Behind the seat of a moving cockpit, a bumper spans two side rails (38.1 mm wide, 610 mm between centres), and this piece is its upper surface, meeting the top edge of an upright face sheet. Taking the rails' tops and rear ends as datum, that edge runs 39 mm forward of the ends, but between 150 and 85 mm from the middle it drops 50 mm and moves forward to 86 mm; a leg 81 mm wide comes forward to about 35 mm on the middle line at full pitch. A back panel, 422 mm wide, leans rearward as it rises, from a lower edge 93 mm forward and 39 mm below the datum. It carries no set load, and 100 a year are wanted.

I make it one strip of 1.9 mm DC01, laser cut and bent, lying across both rails for their full 38 mm so that it can be welded to each. It is 18 mm deep at the sides and 10 mm in the middle, enough to stiffen the face's upper edge.

A straight strip would come within a few millimetres of the leg. The middle must go forward, but at rail height the leaning back panel is in the way there. So the strip follows the face down: four bends of about 38° take it 50 mm lower, where it passes some 9 mm under the panel's edge. On the two slopes, though, the front edge comes nearer: with a middle 14 mm deep it would pass only 0.7 mm from the panel's lower edge, and bending and welding errors of 1 mm would make them touch. So the front edge of the middle lies 4 mm further back, which leaves the middle 10 mm deep, with the slopes' front edges running straight to it; that gap is then about 3 mm. The low part is 170 mm wide and leaves 45 mm on each side of the leg.

All four bend lines run straight fore and aft, parallel to each other, so an ordinary press brake makes them.

The model, in CadQuery:

```python
"""Bumper top. y points forward, with the side rails' rear ends at y = -620; their tops are z = 0."""

import math
import cadquery as cq

SHEET = 1.9
SIDE_RAIL = 38.1
SIDE_RAIL_X = 305
BUMPER_Y, BUMPER_MIDDLE_Y, BUMPER_X, BUMPER_DIP = (-563, -581), (-524, -534), (150, 85), 50  # its middle stays 50 from the rear leg at full pitch, and its slopes 3 from the back panel

RUN = BUMPER_X[0] - BUMPER_X[1]
SLOPE = math.hypot(RUN, BUMPER_DIP)
ANGLE = math.degrees(math.atan2(BUMPER_DIP, RUN))

# The bends have an inside radius of SHEET; the flats stop short of the fold lines by these setbacks
UPPER_BACK = SHEET * math.tan(math.radians(ANGLE / 2))
LOWER_BACK = 2 * UPPER_BACK


def slope_y(s):
    """Front and rear edge of a slope, at the distance s up from its lower fold line."""
    return [m + (y - m) * s / SLOPE for y, m in zip(BUMPER_Y, BUMPER_MIDDLE_Y)]


def flat(x0, x1, ys, z):
    """Level sheet from x0 to x1, between the front and rear edge ys, on the height z."""
    return cq.Workplane("XY", origin=(x0, ys[1], z)).box(x1 - x0, ys[0] - ys[1], SHEET, centered=False)


def bend(x, front, rear, z, hinge_z):
    """Bend from the end of a level sheet at x, about a hinge along y."""
    return (
        cq.Workplane("YZ", origin=(x, 0, 0))
        .polyline([(rear, z), (front, z), (front, z + SHEET), (rear, z + SHEET)])
        .close()
        .revolve(ANGLE, (0, hinge_z), (-1, hinge_z))
    )


low, high = LOWER_BACK, SLOPE - UPPER_BACK
low_front, low_rear = slope_y(low)
high_front, high_rear = slope_y(high)

slope = (
    cq.Workplane(cq.Plane(origin=(BUMPER_X[1], 0, -BUMPER_DIP), xDir=(RUN, 0, BUMPER_DIP), normal=(-BUMPER_DIP, 0, RUN)))
    .polyline([(low, low_rear), (high, high_rear), (high, high_front), (low, low_front)])
    .close()
    .extrude(SHEET)
)

# Each bend is as wide as both of its neighbours allow
lower_bend = bend(BUMPER_X[1] - LOWER_BACK, low_front, BUMPER_MIDDLE_Y[1], -BUMPER_DIP, -BUMPER_DIP + 2 * SHEET)
upper_bend = bend(BUMPER_X[0] + UPPER_BACK, BUMPER_Y[0], high_rear, 0, -SHEET)

side = (
    flat(BUMPER_X[0] + UPPER_BACK, SIDE_RAIL_X + SIDE_RAIL / 2, BUMPER_Y, 0)
    .union(upper_bend)
    .union(slope)
    .union(lower_bend)
)

top = (
    flat(-BUMPER_X[1] + LOWER_BACK, BUMPER_X[1] - LOWER_BACK, BUMPER_MIDDLE_Y, -BUMPER_DIP)
    .union(side)
    .union(side.mirror("YZ"))
)

result = top
```
